On a mobile robot, this arm holds one drive wheel's gear motor and lets the wheel swing 7° down and 6° up on a 12 mm pin, in two pressed flanged bushes of 14 mm outside diameter and 8 mm length under a 1 mm flange, between lugs 23 mm apart. From the wheel's axle the pin lies 150 mm ahead and 32.5 above; a fixed 12 mm stop pin lies 40 behind it; a spring pushes down with 148 N on an 8 mm peg 72 behind the axle, its seat 12.5 above. The gearbox has a 32 mm pilot on the axle and M6 threads ±26 along, 12.5 below and 47.5 above; the tyre starts 24.5 mm outward from its face and brings up to 550 N. Stay within 30 mm below the axle; 20 a year.

Pivot, stop and motor axis must be parallel, or the wheel runs askew. So the arm is one flat piece of 6061-T6, milled from plate with these bores in one set-up.

It is 20 mm thick. With a 1 mm bush flange on each side, that leaves 1 mm of play between the lugs, and it takes an 8 mm bush from each side. The tyre then runs only 4.5 mm away, so the motor's M6 heads sink into counterbores 7 mm deep.

The stop pin works in a 21 mm hole: (21 − 12)/2 = 4.5 mm at 40 mm gives about 6.5° each way. The hole is set half a degree off level to make that 7° down and 6° up.

The weakest section is beside this hole, 36 mm high. The tyre runs 34.5 mm beside the arm's middle and twists it with 550 × 34.5 = 19,000 N mm. The hole sits 0.35 mm high, which leaves a strip of 7.15 mm above it and 7.85 below. With half the twist, the thinner one sees 9,500/(0.26 × 20 × 7.15²) = 36 MPa; bending adds little. The underside is 24.5 mm below the axle.

The model, in build123d:

```python
"""Left carrier, drawn lying: x runs backward, y up and z outward to the wheel.

The origin lies on the floor, 62.5 under the axle, in the middle of the thickness. The robot's y and z are x and y here.
"""

from types import SimpleNamespace as Sizes
from build123d import *

WHEEL_D = 125
SWING = Sizes(x=178, t=20, pivot_y=-150, pivot_z=95, stop=40, pin=12, stop_d=21, bush=14, lug=6, droop=7, rise=6)  # the tyre drops 18 and rises 16
SPRING = Sizes(y=72, seat=75, plate=2, outer=30, wire=2.8, coils=12, free=133)  # 2.6 N/mm: 220 N at the tyre, 150 N on a 20 sill
MOTOR_SCREWS = [(-26, 50), (26, 50), (-26, 110), (26, 110)]  # y and z
TIGHT = 0.02  # a hole for a pressed dowel or bush is so much under size
ADD, CUT = Mode.ADD, Mode.SUBTRACT
BELOW = (Align.CENTER, Align.CENTER, Align.MAX)
HERE, FLIP = Location(), Rot(180, 0, 0)
TO_Y = Rot(-90, 0, 0)
CLEARANCE = {2.5: 2.9, 3: 3.4, 4: 4.5, 5: 5.5, 6: 6.6, 8: 9, 10: 11}


def spin(angle):
    return Rot(0, 0, angle)


def outline(points, plane=Plane.XY):
    """A polygon; a corner's third number is its radius."""
    with BuildSketch(plane) as sketch:
        Polygon(*[p[:2] for p in points], align=None)
        for u, v, radius in (p for p in points if len(p) == 3):
            fillet(sketch.vertices().sort_by_distance((u, v, 0))[0], radius)
    return sketch.sketch


def prism(points, low, high, plane=Plane.XY, mode=ADD):
    extrude(outline(points, plane.offset(low)), high - low, dir=plane.z_dir, mode=mode)


def drill(places, d, depth):
    """Holes that go down from their places."""
    with Locations(*places):
        Cylinder(d / 2, depth, align=BELOW, mode=CUT)


def counterbore(places, m, depth, above):
    """Holes for cap screws whose heads bear at the places."""
    drill(places, CLEARANCE[m], depth)
    drill([p * Pos(0, 0, above) for p in places], {3: 6, 4: 8, 5: 10, 6: 11}[m], above)


def lead_in(places, d, size=0.4):
    """Chamfers the mouths of holes that go down from their places."""
    with Locations(*places):
        Cone(d / 2 - size, d / 2 + size, 2 * size, align=BELOW, mode=CUT)


def pin_holes(points, d, low, high, size=0.4):
    """Reamed holes through a flat piece, with a lead-in on both faces."""
    drill([Pos(*p, high) for p in points], d, high - low)
    lead_in([at for p in points for at in (Pos(*p, high), Pos(*p, low) * FLIP)], d, size)


SWING_PINS = [(SWING.pivot_y, SWING.pivot_z), (SWING.pivot_y + SWING.stop, SWING.pivot_z)]
STOP_HOLE = Pos(*SWING_PINS[0]) * spin((SWING.droop - SWING.rise) / 2) * Pos(SWING.stop, 0)
side = 1

# The robot clears the floor by 50; beside the tyre, carrier and gearbox reach 12 lower
(y0, z), (y1, _), half, nose = *SWING_PINS, SWING.t / 2, SPRING.y + SPRING.outer / 2 + 2
out = HERE if side > 0 else FLIP
with BuildPart() as carrier:
    prism([(y0 - 18, z + 18, 16), (y0 - 18, z - 18, 16), (y1 + 10, z - 18, 20), (-40, 38, 12), (40, 38, 10), (nose, SPRING.seat - 19, 8),
           (nose, SPRING.seat, 1), (38, SPRING.seat, 9), (38, 124, 10), (-40, 124, 20), (y1 + 10, z + 18, 20)], -half, half)
    pin_holes([(y0, z)], SWING.bush - TIGHT, -half, half, 0.5)
    drill([STOP_HOLE * Pos(0, 0, half)], SWING.stop_d, SWING.t)
    pin_holes([(0, WHEEL_D / 2)], 32, -half, half, 0.5)
    counterbore([Pos(*p) * out * Pos(0, 0, half - 7) for p in MOTOR_SCREWS], 6, SWING.t - 7, 7)
    drill([Pos(SPRING.y, SPRING.seat) * TO_Y], 8, 8)

result = carrier.part
```
